A 4.2 t press stands on six levelling feet. Two of them sit out to the sides of its oil tank, one in front and one behind, and each needs an arm. Datums are the floor and the tank's vertical steel wall. The foot's M20 stud stands 205 mm out from the wall. The arm's bearing face for the foot is 60 mm above the floor. The stud's tip is at 100 mm and moves up by as much as 10 mm in levelling. An M20 nut, 18 mm high, sits on each side of that bearing face, and both must be reached with a spanner. These two stand near the middle of the press's length, with a pair toward each end. Assume that an uneven floor leaves the press rocking on these two, so 20.6 kN on one. Yearly need: 60.

This is a short cantilever: 20.6 kN × 205 mm = 4.22 kN m at the wall. A 100 × 100 × 10 mm square tube has a section modulus of about 92,000 mm³, so the root bears 46 MPa. Mild steel is enough and welds to the tank.

The tube is sawn 260 mm long, and one 22 mm hole is drilled through the lower wall only. The stud and upper nut then sit inside the tube, where 80 mm of height clears the raised stud. The outer end stays open, 55 mm beyond the stud, so that the upper nut can be put in and held from there. The 10 mm wall is also the seat that the two nuts clamp.

CAD program (FreeCAD, mm):

```python
"""Tank outrigger. It is drawn with z running out from the tank's wall and y up; the origin is on the tube's axis, 110 above the floor."""

import FreeCAD as App
import Part
from FreeCAD import Vector

TANK_HALF = 160
FOOT_Y = 365
OUTRIGGER_Y = 420
OUTRIGGER_W = 100
OUTRIGGER_WALL = 10
CLEARANCE = {3: 3.4, 4: 4.5, 5: 5.5, 6: 6.6, 8: 9, 10: 11, 12: 13.5, 16: 17.5, 20: 22}
FRONT = Vector(0, -1, 0)


def rounded_bar(w, h, radius, length):
    """A bar along z, centred on the axis, with its long edges rounded."""
    bar = Part.makeBox(w, h, length, Vector(-w / 2, -h / 2, 0))
    return bar.makeFillet(radius, [e for e in bar.Edges if e.BoundBox.ZLength > length / 2])


def box_tube(w, h, wall, length):
    outer = rounded_bar(w, h, 1.5 * wall, length)
    inner = rounded_bar(w - 2 * wall, h - 2 * wall, wall / 2, length)
    return outer.cut(inner)


root = TANK_HALF

tube = box_tube(OUTRIGGER_W, OUTRIGGER_W, OUTRIGGER_WALL, OUTRIGGER_Y - root)
bore = Part.makeCylinder(CLEARANCE[20] / 2, OUTRIGGER_W, Vector(0, 0, FOOT_Y - root), FRONT)

result = tube.cut(bore)
Part.show(result)
```
